The last segment of a robotic finger has a load-bearing core. This part is its visible outside, which an owner should be able to replace when it is scratched.

All positions are from the end joint's axis: x to the tip, y to the back.

- Core: a square-cornered tang, 9.0 mm wide, y = -1.47 to 4.47, ending at x = 17. Two 1 mm spring pins, 14 mm long, cross it at (8, 2.5) and (14.5, 2.5).
- A spring leg presses up at y = 4.5, about 6.4 mm ahead of the joint, with 3 N when the finger is straight and 6 N when it is fully bent.
- Rubber pad: bonded on a plane through (26.5, -0.9) that rises 30° towards the tip, with a locating stud 3.5 mm across and 1.5 mm long. The rubber forms all of the nose below that plane.
- The segment behind has round ears, 5.2 mm in radius about the joint; the tip bends 46° past them.
- Neighbouring fingers stand 19.5 mm apart. The finger ends 32 mm from the joint.
- Pad load: 10 N, knocks of 80 N. Yearly need: 400.

This is a shell over a strong core, so 6061 is strong enough. It is milled and left bare.

The outside tapers from 16.6 mm wide and ends in a dome at 32 mm. One plane at 30° cuts off the nose for the pad. A 3.6 mm hole, 1.7 mm deep, takes the stud, so side load does not rest on the glue alone.

The pocket is milled from the open rear end: 9.06 × 6.0 mm, 0.03 mm clear of the tang on each side. The tang has square corners and a cutter leaves round ones, so each corner gets a relief of 1.6 mm radius. The tang's fit carries bending. The two spring pins keep the shell on and take any push along the finger, because the pocket ends 0.3 mm beyond the tang. A knock of 80 N end-on puts 40 MPa on their four sheared sections of 0.5 mm² each, which is little for spring steel. They can be punched out for a new shell once the neighbouring fingers are bent out of the way, as the gap beside a straight one is only about 3 mm.

Beyond the tang, a smaller hollow runs on to x = 23 and saves weight. The rear edge is nowhere nearer to the joint than 5.4 mm. It is square on the palm side and leans rearward over the ears at the back, clear of them at every angle.

The model, in CadQuery:

```python
"""Fingertip."""

import math
import cadquery as cq


def polar(radius, angle):
    return radius * math.cos(math.radians(angle)), radius * math.sin(math.radians(angle))


TIP_PIN = 1
TIP_L = 32
BONE_HALF = 4.5
TANG_Y = (-1.5, 4.5)
TANG_END = 17
TIP_PINS = ((8, 2.5), (14.5, 2.5))
TIP_ROWS = ((1, -6, 8, 8.3, 3), (9, -6, 7.8, 8.1, 2.9), (17, -5.8, 7.5, 7.9, 2.7), (24.5, -5.3, 7, 7.6, 2.4))  # x, palm side, back, half width, fullness
TIP_HEEL, TIP_NOTCH = ((5.4, 1.5), (1.7, 8.5)), (3.6, 4.8)
TIP_POCKET_HALF, TIP_RELIEF_R = BONE_HALF + 0.03, 1.6  # the tang's pocket, and the reliefs in its corners
TIP_HOLLOW = (23, 4.5, 2.6)  # the hollow beyond the tang: its end, half width, half height
TIP_PAD_AT = (26.5, -0.9)
TIP_PAD_SLOPE = 30
PAD_STUD = (3.5, 1.5)  # diameter and length; it places the pad and takes its side load off the glue


def even(rows, count):
    """Rows at even steps, on curves that pass through the given ones and never overshoot them."""
    steps = [math.hypot(b[0] - a[0], max(abs(v - u) for u, v in zip(a[1:4], b[1:4]))) for a, b in zip(rows, rows[1:])]
    rates = [[(v - u) / step for u, v in zip(a, b)] for a, b, step in zip(rows, rows[1:], steps)]
    slopes = [rates[0], *([2 * p * q / (p + q) if p * q > 0 else 0 for p, q in zip(a, b)] for a, b in zip(rates, rates[1:])), rates[-1]]
    spaced = []
    for i in range(count):
        run, k = i * sum(steps) / (count - 1), 0
        while k < len(steps) - 1 and run > steps[k]:
            run, k = run - steps[k], k + 1
        t, step = run / steps[k], steps[k]
        spaced.append([(1 + 2 * t) * (1 - t) ** 2 * a + t * (1 - t) ** 2 * step * p + t * t * (3 - 2 * t) * b + t * t * (t - 1) * step * q for a, b, p, q in zip(rows[k], rows[k + 1], slopes[k], slopes[k + 1])])
    return spaced


def lofted(sections):
    """A smooth solid through closed curves, each given by its points."""
    wires = []
    for points in sections:
        curve = cq.Edge.makeSpline([cq.Vector(*p) for p in points], periodic=True, parameters=list(range(len(points) + 1)))
        wires.append(cq.Wire.assembleEdges([curve]))
    return cq.Solid.makeLoft(wires)


def oval(x, low, high, half, fullness, count=24):
    """Points round a section across x, from the palm side. Fullness 2 is an ellipse, 3 nearly a rounded box."""
    turns = [polar(1, 180 + 360 * k / count) for k in range(count)]
    reach = [(abs(c) ** fullness + abs(s) ** fullness) ** (-1 / fullness) for c, s in turns]
    return [(x, (low + high) / 2 + r * c * (high - low) / 2, r * s * half) for r, (c, s) in zip(reach, turns)]


def tip_skin(rows, length):
    """A tapering tip through its rows, closed by a dome."""
    x, low, high, half, fullness = rows[-1]
    middle, dome = (low + high) / 2, []
    for angle in (20, 38, 54, 68, 80):
        shrink, ahead = polar(1, angle)
        dome.append((x + (length - x) * ahead, middle + (low - middle) * shrink, middle + (high - middle) * shrink, half * shrink, 2 + (fullness - 2) * shrink))
    return lofted([oval(*row) for row in even([*rows, *dome], 20)])


slope_x, slope_y = polar(1, TIP_PAD_SLOPE)
TIP_PAD = cq.Plane(origin=(*TIP_PAD_AT, 0), xDir=(slope_x, slope_y, 0), normal=(slope_y, -slope_x, 0))
TANG_MIDDLE = (0, sum(TANG_Y) / 2, 0)
TANG_H = TANG_Y[1] - TANG_Y[0]

skin = tip_skin(TIP_ROWS, TIP_L)

heel = (
    cq.Workplane("XY")
    .polyline([(-2, -9), (TIP_HEEL[0][0], -9), *TIP_HEEL, (-2, TIP_HEEL[1][1])])
    .close()
    .extrude(10, both=True)
)
pad_face = cq.Workplane(TIP_PAD).rect(30, 20).extrude(10)
notch = (
    cq.Workplane("XZ")
    .center((TIP_NOTCH[0] - 5) / 2, 0)
    .rect(TIP_NOTCH[0] + 5, 2 * TIP_NOTCH[1])
    .extrude(-12)
    .edges("|Y")
    .fillet(1.5)
)
pocket = (
    cq.Workplane("YZ", origin=TANG_MIDDLE)
    .rect(TANG_H, 2 * TIP_POCKET_HALF)
    .extrude(TANG_END + 0.3)
    .rarray(TANG_H - 1.35 * TIP_RELIEF_R, 2 * TIP_POCKET_HALF - 1.35 * TIP_RELIEF_R, 2, 2)
    .circle(TIP_RELIEF_R)
    .extrude(TANG_END + 0.3)
)
hollow = (
    cq.Workplane("YZ", origin=TANG_MIDDLE)
    .slot2D(2 * TIP_HOLLOW[1], 2 * TIP_HOLLOW[2], 90)
    .extrude(TIP_HOLLOW[0])
)
pins = cq.Workplane("XY").pushPoints(TIP_PINS).circle(TIP_PIN / 2).extrude(TIP_ROWS[0][3], both=True)
stud = cq.Workplane(TIP_PAD).circle((PAD_STUD[0] + 0.1) / 2).extrude(-(PAD_STUD[1] + 0.2))

tip = (
    cq.Workplane(obj=skin)
    .cut(heel)
    .cut(pad_face)
    .cut(notch)
    .cut(pocket)
    .cut(hollow)
    .cut(pins)
    .cut(stud)
)

result = tip
```
